A clinic cart's cabinet, about 35 kg with contents, stands on this part. From the cart's centre and the part's underside (x forward, z up, mm), a column closes the underside from x −290 to 230; skins enclose x −490 to 278, 246 apart, with 35 cut off the front corners, and take M4 at x −472, −110, 229, z 30; door catches take M5 at x −295, 112, z 25. A mast foot has four M10 on a 160 square about x −107, M6 posts stand at (−445, ±98) and (240, ±88), pumps on M4 at x −412, −312, y ±20, ±80, M16 cable glands at (−245, ±36) with an earth lead between in a grommet of the column's top, whose rim, 36 across, stands 2 up into this part, M5 earth studs at x −465, −440, y ±50, and a radio pod hangs at x 247, on 4.2 mm tapping screws at y ±37, with its lead; cooling air enters from below; 40 a year.

Everything screws to this piece from two directions, so a channel suits it: a flat web for mast, posts and pumps, and two upright flanges for skins and catches. I cut it from 3 mm DC01 sheet and bend the flanges up to 44 mm, 246 mm apart outside, so the skins lie flat on them.

The mast's bolts pass through 11 mm holes. The sheet is only clamped there, and the mast's moment goes on into the column. Skins and catches get clinch nuts, because nobody can hold a loose nut behind them once the cabinet is closed, and the pumps' mounts screw into clinch nuts too.

The web runs from x −485 to 272, and its front corners are cut by 29 mm to follow the skins. Behind x −290 it overhangs the column. That is the free place for air, so seven slots of 180 × 6 mm go there, 75 cm² in all. A 42 mm hole between the glands passes the earth lead, and clears its grommet's rim by 3 mm all round.

The part in FreeCAD (millimetres):

```python
"""Floor."""

import FreeCAD as App
import Part
from FreeCAD import Vector
from math import cos, radians, sin

UP = Vector(0, 0, 1)
CLEAR = {4: 4.5, 5: 5.5, 6: 6.6, 10: 11}
SHEET, STOUT = 2, 3
CLINCH = {4: 5.4, 5: 6.4}  # the holes for self-clinching nuts, which give thin sheet its threads


def grid(x, y, dx, dy):
    """The corners of a rectangle about x, y; a side of 0 leaves two of them."""
    return [Vector(x + i, y + j, 0) for i in sorted({-dx / 2, dx / 2}) for j in sorted({-dy / 2, dy / 2})]


MAST_X = -107
FLANGE_PITCH = 160
RISER_X, WAY_D, SMALL_WAY_D = -245, 30, 20  # where the mains cables leave the cabinet, and the holes for grommets
GLAND_D = 16
GLAND_Y = 36
floor_glands = grid(RISER_X, 0, 0, 2 * GLAND_Y)
CAB_W = 250
REAR_X = -490
FRONT_X = 278
SIDE_Y = CAB_W / 2
SILL_H = 44
AIR_X, AIR_SLOTS, AIR_PITCH, AIR_SLOT = -362, 7, 10, (180, 6)  # the air inlet, in the floor's overhang
PILLARS = [(x, side * y) for x, y in ((-445, 98), (240, 88)) for side in (-1, 1)]
mast_bolts = grid(MAST_X, 0, FLANGE_PITCH, FLANGE_PITCH)
side_screws = [(x, 30) for x in (-472, -110, 229)]
pillar_screws = [Vector(x, y, 0) for x, y in PILLARS]
CATCH_H, CATCH_X = 25, (-295, 112)
catches = [(x, CATCH_H) for x in CATCH_X]
POD_X = 247
POD_W = 90
pod_way = Vector(POD_X, 0, 0)
pod_screws = grid(POD_X, 0, 0, POD_W - 16)
pumps = [(-362, y) for y in (-50, 50)]
pump_nuts = [hole for x, y in pumps for hole in grid(x, y, 100, 60)]
floor_earths = [Vector(x, y, 0) for x, y in ((-440, 50), (-465, 50), (-440, -50), (-465, -50))]


def bore(places, d, axis=UP):
    """Holes through the sheet from each place along axis."""
    return [Part.makeCylinder(d / 2, STOUT, place, axis) for place in places]


def slot(x, length, width):
    """A slot through the floor, long in y."""
    r, h = width / 2, (length - width) / 2
    a, b, c, d = Vector(x - r, -h, 0), Vector(x + r, -h, 0), Vector(x + r, h, 0), Vector(x - r, h, 0)
    edges = [
        Part.Arc(a, Vector(x, -h - r, 0), b).toShape(),
        Part.LineSegment(b, c).toShape(),
        Part.Arc(c, Vector(x, h + r, 0), d).toShape(),
        Part.LineSegment(d, a).toShape(),
    ]
    return Part.Face(Part.Wire(edges)).extrude(UP * STOUT)


def flange(x1, x2, y, t, top):
    """A bend and the straight flange after it, with rounded corners."""
    def on_bend(radius):
        return Vector(x1, y + radius * cos(radians(45)), 2 * t - radius * sin(radians(45)))

    p = [Vector(x1, y + j, z) for j, z in ((0, 0), (2 * t, 2 * t), (2 * t, top), (t, top), (t, 2 * t), (0, t))]
    edges = [
        Part.Arc(p[0], on_bend(2 * t), p[1]).toShape(),
        Part.LineSegment(p[1], p[2]).toShape(),
        Part.LineSegment(p[2], p[3]).toShape(),
        Part.LineSegment(p[3], p[4]).toShape(),
        Part.Arc(p[4], on_bend(t), p[5]).toShape(),
        Part.LineSegment(p[5], p[0]).toShape(),
    ]
    sheet = Part.Face(Part.Wire(edges)).extrude(Vector(x2 - x1, 0, 0))
    corners = [e for e in sheet.Edges
               if abs(e.CenterOfMass.z - top) < 0.01 and abs(e.CenterOfMass.y - (y + 1.5 * t)) < 0.01]
    return sheet.makeFillet(3, corners)


y, rear, nose = SIDE_Y - SHEET - 2 * STOUT, REAR_X + 5, FRONT_X - 6

corners = [(rear, -y), (nose - 29, -y), (nose, 29 - y), (nose, y - 29), (nose - 29, y), (rear, y), (rear, -y)]
floor = Part.Face(Part.makePolygon([Vector(i, j, 0) for i, j in corners])).extrude(UP * STOUT)
nose_edges = [e for e in floor.Edges
              if abs(e.CenterOfMass.x - nose) < 0.01 and abs(e.CenterOfMass.z - STOUT / 2) < 0.01]
floor = floor.makeFillet(5, nose_edges)

sill = flange(rear, nose - 33, y, STOUT, SILL_H)
floor = floor.multiFuse([sill, sill.mirror(Vector(0, 0, 0), Vector(0, 1, 0))]).removeSplitter()

holes = bore(mast_bolts, CLEAR[10])
holes += bore(pillar_screws, CLEAR[6])
holes += bore([Vector(RISER_X, 0, 0)], WAY_D + 12)
holes += bore(floor_glands, GLAND_D + 0.5)
holes += bore([pod_way], SMALL_WAY_D)
holes += bore(pod_screws, CLEAR[4])
holes += bore(floor_earths, CLEAR[5])
holes += bore(pump_nuts, CLINCH[4])
for side in (-1, 1):
    inside, out = side * (y + STOUT), Vector(0, side, 0)
    holes += bore([Vector(x, inside, z) for x, z in side_screws], CLINCH[4], out)
    holes += bore([Vector(x, inside, z) for x, z in catches], CLINCH[5], out)
holes += [slot(AIR_X + (i - (AIR_SLOTS - 1) / 2) * AIR_PITCH, *AIR_SLOT) for i in range(AIR_SLOTS)]

result = floor.cut(holes)
Part.show(result)
```
